Design the hand lever that locks a camera mount on an outdoor rover.

It sits on a steel screw. Distances run along the screw from the mount's vertical axis: a 10 mm hexagon from 24 to 28 mm, then a 6 mm spindle. A button 14.5 mm across, with its outer face at 45 mm, closes the end. Its 9 mm sleeve reaches back to 35.5 mm. A spring, 11.5 mm outside, pushes the lever inward from the button and needs 11 mm of length.

The lever must pull out by hand far enough to leave the hexagon, turn freely and drop back on. The sleeve is to end that pull.

The housing's wall reaches 21.5 mm. The rover's lid is 27 mm below the screw's axis, and the lever must pass it all the way round. The user gives up to 50 N, and 1.3 N m is needed at the screw. Hands may be wet or gloved. Make 200 a year.

To get 1.3 N m from 50 N the push must land 26 mm out, at the lever's very end; the lid allows 27. The body is a teardrop, 13 mm in radius round the screw and 5 mm at the tip, whose centre is 21 mm out. It misses the 1.3 N m: the end is round, and a push square on the flank has an arm of at most 19.4 mm, which gives 0.97 N m, a quarter too little. Another outline within the 27 mm wouldn't cure this, as a finger's push spreads over its width and can't centre 1 mm from the end. The lead engineer must therefore choose before the lever is made. Either the user is allowed to push with 67 N, which gives 1.3 N m at 19.4 mm, or the mount is raised 9 mm, on a bolt of 1 1/2 in instead of 1 1/4, and the tip's centre moves out to 30 mm. The flank then runs past 26 mm, and the lever reaches 35 mm. Pointing up, so long a lever would strike the camera's quick release when the lens is turned to its side and tilted fully down, so it would have to be dropped on the hexagon to lock level and loosen downward. The lever drawn here strikes there too, by 0.9 mm when it points straight up, and must be set the same way for such a shot. Grooves 0.9 mm deep leave grip ribs on the flanks and tip. The ribs don't stand proud, so 1 mm is left to the lid, and the first prints must be checked for rubbing on it.

The inside has three steps: a hexagon socket 4 mm deep, a 3 mm web with a hole for the spindle, and a 15 mm bore that hides spring and button. The web meets the button's sleeve after 4.5 mm, half a millimetre after the socket has left the hexagon. The socket is 10.3 mm across flats, so it drops on easily.

Printing in PA12 powder makes ribs, socket and deep bore in one piece without a mould, which fits 200 a year. The body is 18 mm thick for a full grip.

The model, in CadQuery:

```python
"""Lock lever. Pulls out against its spring, off the screw's hexagon, to be reset.

The origin is on the screw's axis, 27 mm from the mount's vertical axis; z points outward.
"""

from math import sqrt
import cadquery as cq

DRIVE_HEX = 10
DRIVE_L = 4
SPINDLE_D = 6
GRIP_PLAY = 0.3
LEVER_R = 13
LEVER_TIP = 5
LEVER_L = 21
LEVER_T = 18
NECK_D = 16
NECK_L = 3
BUTTON_D = 14.5
LEVER_WEB = 3
LEVER_PLAY = 0.5


def teardrop(r, tip, tip_r):
    """Two circles joined by their tangents."""
    c = (r - tip_r) / tip
    s = sqrt(1 - c**2)
    return (
        cq.Workplane("XY")
        .moveTo(r * c, r * s)
        .threePointArc((-r, 0), (r * c, -r * s))
        .lineTo(tip + tip_r * c, -tip_r * s)
        .threePointArc((tip + tip_r, 0), (tip + tip_r * c, tip_r * s))
        .close()
    )


drop = teardrop(LEVER_R, LEVER_L, LEVER_TIP)
edge = drop.val()
lever = drop.extrude(LEVER_T).faces(">Z").edges().fillet(2)

# grooves that leave grip ribs on both flanks and round the tip
points = [edge.positionAt(k / 36) for k in range(36)]
ribs = (
    cq.Workplane("XY")
    .pushPoints([(p.x, p.y) for p in points if p.x > -5])
    .circle(0.9)
    .extrude(LEVER_T - 2.5)
)
lever = lever.cut(ribs)

neck = cq.Workplane("XY").circle(NECK_D / 2).extrude(-NECK_L)
lever = (
    lever.union(neck)
    .faces(">Z")
    .workplane(origin=(0, 0, 0))
    .cboreHole(SPINDLE_D + LEVER_PLAY, BUTTON_D + LEVER_PLAY, LEVER_T + NECK_L - DRIVE_L - LEVER_WEB)
)

drive = (
    cq.Workplane("XY", origin=(0, 0, -NECK_L))
    .polygon(6, (DRIVE_HEX + GRIP_PLAY) * 2 / sqrt(3))
    .extrude(DRIVE_L)
)

result = lever.cut(drive)
```
